Two 6 mm steel plates of a switchgear mechanism stand 70 mm apart, held at their corners. This part ties them together near the middle, where an operator's push of up to 50 N on a button lands on the front plate, 11 mm from this part's axis. Each plate has a 5.5 mm hole on that axis. A motor 64 mm in diameter passes between the plates with its centre 39.7 mm from the axis, and must not be touched. The place is indoors and is not reached again once the plates are closed; 2,000 a year are needed.

The motor's case comes within 39.7 − 32 = 7.7 mm of the axis, and that settles the diameter. A 16 mm bar would foul it; 13 mm leaves 1.2 mm.

So the part is a plain round post, 13 mm in diameter and 70 mm long, turned from free-cutting 11SMnPb30 and zinc plated. The load is small, and this steel cuts and taps quickly. What counts is the length between two square faces, which sets the plates' distance.

The 5.5 mm holes call for M5, so each end has an M5 thread 12 mm deep. That leaves 4 mm of wall round the thread and solid metal between both holes. Small chamfers keep the end faces free of burrs, so that they lie flat on the plates.

The model, in OpenSCAD:

```openscad
// Middle pillar. Ties the two plates together beside the motor.

$fn = 96;

GAP = 70;
DRILL_POINT = 140;

d = 13;
edge = 0.5;   // chamfer at both ends
thread = 5;
pitch = 0.8;
core = 4.2;   // tap drill
depth = 12;

eps = 0.01;

// Turned post, both ends chamfered.
module post() {
    rotate_extrude()
        polygon([
            [0, 0],
            [d / 2 - edge, 0],
            [d / 2, edge],
            [d / 2, GAP - edge],
            [d / 2 - edge, GAP],
            [0, GAP]
        ]);
}

// Blind thread upward from z = 0. The tap drill runs on for three pitches.
module tapped() {
    floor_z = depth + 3 * pitch;
    tip = floor_z + core / 2 / tan(DRILL_POINT / 2);
    rotate_extrude()
        polygon([
            [0, -eps],
            [thread / 2 + 0.3, -eps],
            [thread / 2 + 0.3, 0],
            [thread / 2, 0.3],
            [thread / 2, depth],
            [core / 2, depth],
            [core / 2, floor_z],
            [0, tip]
        ]);
}

difference() {
    post();
    tapped();
    translate([0, 0, GAP]) mirror([0, 0, 1]) tapped();
}
```
